We need 20 covers a year for a rear opening, 380 mm wide and 930 mm high, in a steel cabinet; one person must be able to tip the cover out by 16° and lift it off without tools, and shut it must lie flush with the frame. Measured from the middle of the sill and the frame's outer face, two 6 mm pins stand 14 mm high at 110 mm to either side and 10 mm in, and above them, 56 mm under the lintel, go two snap-in slide latches with bodies of 22 × 38 mm. The latches hook behind two keepers that hang 34 mm down from the lintel with their outer faces 20 mm in, and an earth stud with a 20 mm flange needs a flat, weldable place inside, 120 mm to the right of the middle as seen from outside and 45 mm above the sill.

A light cover that one person can handle, flush and without a hinge, suggests a shallow tray. It is laser-cut from 1.5 mm DC01 and folded on four sides. The earth stud is welded in next, because it can't be welded to a coated sheet; then the tray is powder-coated with the stud masked. At 20 a year that needs no tool of its own.

The tray measures 376 × 927 mm, which leaves 2 mm at each side and 3 mm on top. It weighs about 0.39 m² × 11.8 kg/m² = 4.6 kg. The folded rims stiffen the thin sheet. They are 20 mm deep, so the top rim meets the keepers just when the face is flush.

Two 8 mm holes in the lower rim drop over the 6 mm pins. Tipped by 16°, such a hole still leaves 8 cos 16° − 1.5 sin 16° = 7.3 mm for the pin, so the panel doesn't jam before it is lifted.

The latch openings are 22.4 × 38.4 mm, 0.2 mm clear all round. All bends share an inside radius of 1.5 mm.

The model, in FreeCAD:

```python
"""Rear left panel. The origin is the middle of its outer face; x runs across, y up and z out of the cabinet. The sill is at y = -463.5."""

import FreeCAD as App
import Part
from FreeCAD import Vector

RIGHT = Vector(1, 0, 0)
LEFT = Vector(-1, 0, 0)
BACK = Vector(0, 1, 0)
FRONT = Vector(0, -1, 0)
UP = Vector(0, 0, 1)
FRAME_Z, FRAME_TOP = 100, 1110
TUBE, SLIM = 40, 20
SILL_Z, LINTEL_Z = FRAME_Z + TUBE, FRAME_TOP - TUBE
SERVICE_X = 400
SHEET = 1.5
PANEL_DEPTH = 20
PANEL_GAP = 2
PANEL_TOP_GAP = 3
PIN_BACK = 10
LATCH_DROP = 56
LATCH_BODY = (22, 38, 9.5)


def block(wide, long, z0, z1, x=0, y=0):
    return Part.makeBox(wide, long, z1 - z0, Vector(x - wide / 2, y - long / 2, z0))


def folded(wide, long, t, leg):
    """Sheet whose outer face is z = 0, with flanges folded to -z at a radius of one thickness; leg: their outside height."""
    x1, y1 = wide / 2 - 2 * t, long / 2 - 2 * t
    sheet = block(2 * x1, 2 * y1, -t, 0)
    rim = [Vector(x1, -y1, 0), Vector(x1, y1, 0), Vector(-x1, y1, 0), Vector(-x1, -y1, 0)]
    flanges = []
    for k, out in enumerate((RIGHT, BACK, LEFT, FRONT)):
        run = UP.cross(out)
        start, end = rim[k] + run * 0.5, rim[(k + 1) % 4] - run * 0.5
        centre = start - UP * (2 * t)
        diagonal = (out + UP) * 0.5 ** 0.5
        outer_top, outer_side = centre + UP * (2 * t), centre + out * (2 * t)
        inner_top, inner_side = centre + UP * t, centre + out * t
        drop = UP * (leg - 2 * t)
        section = Part.Wire([
            Part.Arc(outer_top, centre + diagonal * (2 * t), outer_side).toShape(),
            Part.makeLine(outer_side, outer_side - drop),
            Part.makeLine(outer_side - drop, inner_side - drop),
            Part.makeLine(inner_side - drop, inner_side),
            Part.Arc(inner_side, centre + diagonal * t, inner_top).toShape(),
            Part.makeLine(inner_top, outer_top),
        ])
        flanges.append(Part.Face(section).extrude(end - start))
    return sheet.multiFuse(flanges).removeSplitter()


wide, high, latch_x = SERVICE_X - SLIM, LINTEL_Z - SILL_Z, 110
high -= PANEL_TOP_GAP
panel = folded(wide - 2 * PANEL_GAP, high, SHEET, PANEL_DEPTH)
for side in (-1, 1):
    panel = panel.cut(block(LATCH_BODY[0] + 0.4, LATCH_BODY[1] + 0.4, -SHEET, 0, side * latch_x, high / 2 + PANEL_TOP_GAP - LATCH_DROP))
    panel = panel.cut(Part.makeCylinder(8 / 2, SHEET, Vector(side * latch_x, -high / 2, -PIN_BACK), BACK))

result = panel
Part.show(result)
```
